- Job: hold one end of a fixed roller axle outside a pool robot's track, from two posts inside the track's loop.
- Datum: the axle. x is measured along the robot, toward its middle as minus; "out" from the robot's mid-plane; in mm.
- Axle: 10 diameter, end at 197 out, tapped M5.
- Posts: at x -56 and -120, level with the axle; ends 9.98 across at 178 out, with pilots for 4.2 mm screws. Round the post at x -56 stands a socket of 16.6 bore, rim at 189.6 out.
- Track wheel: turns up to 189.1 out.
- The track is pulled off over this part, so keep within 20 above and below the axle.
- Side panel: inner face at 197.5 out beyond x -112, where it wants backing, and at about 204 by the axle.
- Load: 100 N upward at the axle, or 320 N along x toward the robot's middle when a track is jammed. Pool water.
- 12,000 a year.

The axle hangs 56 mm beyond the nearer post, so 100 N there becomes 100 × 120/64 = 188 N at that post. A plug of 16.5 mm therefore fills the frame's socket and takes the load, so the screw doesn't. The far post stops the bracket from turning, with the remaining 88 N. Its socket is a slot, 0.6 mm longer toward the plug, which takes up moulding shrinkage. So the plug also takes the whole 320 N of a jammed track.

The body is a shallow tray, 28 mm high, with a 3 mm floor and a 2.5 mm rim. Beside the plug the moment of 5,600 N mm gives about 9 MPa, modest for glass-filled PP, which also bears chlorine. It is injection moulded.

The axle sits in a blind seat whose floor, 2.6 mm thick, is clamped by an M5 screw. The seat's inner face stays 0.5 mm off the track wheel. The rim ends at 197.45 and backs the side panel. The heads of the two post screws lie in wells.

The model, in CadQuery:

```python
"""Axle bracket. Holds the end of an axle outside the track, and backs the side panel. Its origin lies on the axle."""

import math
import cadquery as cq

WALL = 3
THIN = 2.5
DRAFT = 0.6
SLOT_PLAY = 0.6
DISH_Y = 200
AXLE_X = 175
AXLE_END = 197
BRACKET_Y = 190
BRACKET_W = 28
POST_X = (55, 119)
POST_END = 178
PLUG_D = 16.5
AXLE_SEAT = AXLE_END + 2.6
UP = (0, 0, 1)
DOWN = (0, 0, -1)


def tan(degrees):
    return math.tan(math.radians(degrees))


def pin(at, way, d, length, draft=DRAFT):
    """A round pin of diameter d at its root, which narrows by the draft along way."""
    return cq.Workplane(obj=cq.Solid.makeCone(d / 2, d / 2 - length * tan(draft), length, cq.Vector(*at), cq.Vector(*way)))


def rib(x0, x1, z0, z1, thick, draft=DRAFT):
    """A drafted rib along x from x0 to x1, thick at z0."""
    length, less = x1 - x0, (z1 - z0) * tan(draft)
    return (
        cq.Workplane("XY", origin=((x0 + x1) / 2, 0, z0))
        .rect(length, thick)
        .workplane(offset=z1 - z0)
        .rect(length - 2 * less, thick - 2 * less)
        .loft(ruled=True)
    )


def tub(x, y, r, z0, z1, draft=DRAFT, at=(0, 0)):
    """A block of half sizes x and y with round corners at z0, which narrows by the draft toward z1."""
    plane = cq.Plane(origin=(*at, z0), xDir=(1, 0, 0), normal=UP if z1 > z0 else DOWN)
    outline = cq.Sketch().rect(2 * x, 2 * y).vertices().fillet(r)
    return cq.Workplane(plane).placeSketch(outline).extrude(abs(z1 - z0), taper=draft)


def turned(*profile):
    """A body of revolution about z, from points (radius, z)."""
    return cq.Workplane("XZ").polyline(profile).close().revolve(360, (0, 0), (0, 1))


def slotted(*profile):
    """A body of revolution about z, drawn out along y by SLOT_PLAY."""
    section = cq.Workplane("XZ", origin=(0, SLOT_PLAY / 2, 0)).polyline(profile).close()
    end = section.revolve(180, (0, 0), (0, 1))
    side = cq.Workplane("XZ", origin=(0, SLOT_PLAY / 2, 0)).polyline(profile).close().extrude(SLOT_PLAY)
    half = end.union(side)
    return half.union(half.rotate((0, 0, 0), (0, 0, 1), 180))


posts, half = [(x - AXLE_X, 0) for x in POST_X], BRACKET_W / 2
middle, rim = (posts[0][0] / 2, 0), DISH_Y - THIN - 0.05

bracket = tub(half - middle[0], half, half - 0.1, BRACKET_Y, rim, at=middle)
bracket = bracket.cut(tub(half - middle[0] - THIN, half - THIN, half - THIN - 0.1, rim, BRACKET_Y + WALL, at=middle))
bracket = bracket.union(
    turned((0, BRACKET_Y - 0.4), (7.4, BRACKET_Y - 0.4), (7.8, BRACKET_Y), (7.6, AXLE_SEAT), (0, AXLE_SEAT))
).union(rib(posts[0][0] + 6, -6, BRACKET_Y + 1, rim, THIN))
for p, d in zip(posts, (14.4, PLUG_D)):  # the outer one plugs into the frame
    bracket = bracket.union(pin((*p, BRACKET_Y + 1), UP, 14.4, rim - BRACKET_Y - 1))
    bracket = bracket.union(pin((*p, BRACKET_Y), DOWN, d, BRACKET_Y - POST_END + 1.5))

bracket = bracket.cut(
    turned(
        (0, BRACKET_Y - 1),
        (6.2, BRACKET_Y - 1),
        (5.12, BRACKET_Y + 0.2),
        (5.06, AXLE_END),
        (2.75, AXLE_END),
        (2.75, AXLE_SEAT + 1),
        (0, AXLE_SEAT + 1),
    )
)

# Wells for the heads of 4.2 screws
floor, top = POST_END + THIN, BRACKET_Y + 8
well = turned((0, floor), (4.4, floor), (4.65, top), (0, top))
for p in posts:
    bracket = bracket.cut(well.translate((*p, 0)))

# The plug sets the bracket; the inner post only keeps it from turning, in a slot that points at the plug
socket = (
    (0, POST_END - 2),
    (5.7, POST_END - 2),
    (5.1, POST_END - 1),
    (5.1, POST_END),
    (2.25, POST_END),
    (2.25, floor + 1),
    (0, floor + 1),
)
bracket = bracket.cut(slotted(*socket).rotate((0, 0, 0), (0, 0, 1), 90).translate((*posts[0], 0)))
bracket = bracket.cut(turned(*socket).translate((*posts[1], 0)))

result = bracket
```
